A toy car's gearmotor needs this cluster between its second gear and its output gear. It turns on a fixed 2 mm steel pin, between a neck that ends 3.45 mm above the motor's axis and the housing's wall at 8.1 mm. Parallel to the pin at 12 mm lies the output shaft, 5.7 mm thick, with an 18-tooth acetal pinion from 0.8 to 5.6 mm high, which drives the cluster at 5:3, and a 36-tooth acetal gear from 5.7 to 7.8 mm, which the cluster drives at 3:1; both are module 0.5 with a pressure angle of 20°, the 18-tooth pinion's profile shifted outwards by 0.3 module and the 36-tooth gear's inwards by as much. It carries 0.012 N m at stall, turns at up to 600 rpm, and 80,000 are made a year.

The ratios fix 30 teeth for the wheel and 12 for the pinion. Both are moulded in one piece, in PA6, because both mates are acetal and unlike plastics run together with less wear.

The wheel is 1.5 mm wide, from 3.6 to 5.1 mm, so it stays 0.6 mm below the output gear that overlaps it. The pinion goes on to 7.95 mm and covers the full 2.1 mm of its mate. End play is 0.3 mm in all.

The pinion is the loaded end: 12 N mm/3 mm = 4 N. Over 2.1 × 0.5 mm and a form factor of about 0.3, that is 13 MPa at the tooth's root, which PA6 bears. Its profile is shifted outwards by 0.3 module, which thickens the roots of so few teeth. The bore is 2.2 mm, which leaves 1.4 mm under them.

The model, in FreeCAD:

```python
"""Third gear."""

import math
import FreeCAD as App
import Part
from FreeCAD import Vector

BOX_T = 18.8
BOX_WALL = 1.3
RUNNING_PLAY = 0.2
MODULE, PRESSURE_ANGLE, SHIFT, BACKLASH = 0.5, 20, 0.3, 0.05
PINION_ADDENDUM, WHEEL_ADDENDUM, DEDENDUM = 0.9, 1.1, 1.3  # in modules; the wheels' long teeth keep the mesh over the bearings' play
STAGES = [(10, 32), (12, 36), (18, 30), (12, 36)]
PIN_D = 2
THIRD_Z = (3.6, 5.1)
END_PLAY = 0.15
GEAR_ROOM = BOX_T / 2 - BOX_WALL


def polar(radius, degrees):
    return Vector(radius * math.cos(math.radians(degrees)), radius * math.sin(math.radians(degrees)), 0)


def gear_outline(teeth, shift):
    """Involute teeth, one centred on x."""
    angle, pitch_r = math.radians(PRESSURE_ANGLE), MODULE * teeth / 2
    addendum = PINION_ADDENDUM if shift > 0 else WHEEL_ADDENDUM
    base, tip, root = pitch_r * math.cos(angle), pitch_r + MODULE * (addendum + shift), pitch_r - MODULE * (DEDENDUM - min(shift, SHIFT))
    thickness = MODULE * (math.pi / 2 + 2 * shift * math.tan(angle)) - BACKLASH

    def half_tooth(r):
        roll = math.acos(min(1, base / r))
        return math.degrees(thickness / (2 * pitch_r) + math.tan(angle) - angle - math.tan(roll) + roll)

    radii = (root, (root + tip) / 2, tip)
    edges = []
    for k in range(teeth):
        centre = k * 360 / teeth
        rise, fall = [[polar(r, centre + side * half_tooth(r)) for r in radii] for side in (-1, 1)]
        edges.append(Part.Arc(*rise).toShape())
        edges.append(Part.LineSegment(rise[-1], fall[-1]).toShape())
        edges.append(Part.Arc(*fall[::-1]).toShape())
        edges.append(Part.LineSegment(fall[0], polar(root, centre + 360 / teeth - half_tooth(root))).toShape())
    return Part.Face(Part.Wire(edges))


def raised(shape, z):
    return shape.translated(Vector(0, 0, z))


def make_third_gear():
    low, step = THIRD_Z
    top = GEAR_ROOM - END_PLAY
    wheel = raised(gear_outline(STAGES[2][1], -SHIFT), low).extrude(Vector(0, 0, step - low))
    pinion = raised(gear_outline(STAGES[3][0], SHIFT), step).extrude(Vector(0, 0, top - step))
    bore = Part.makeCylinder((PIN_D + RUNNING_PLAY) / 2, top - low + 2, Vector(0, 0, low - 1))
    return wheel.fuse(pinion).removeSplitter().cut(bore)


result = make_third_gear()
Part.show(result)
```
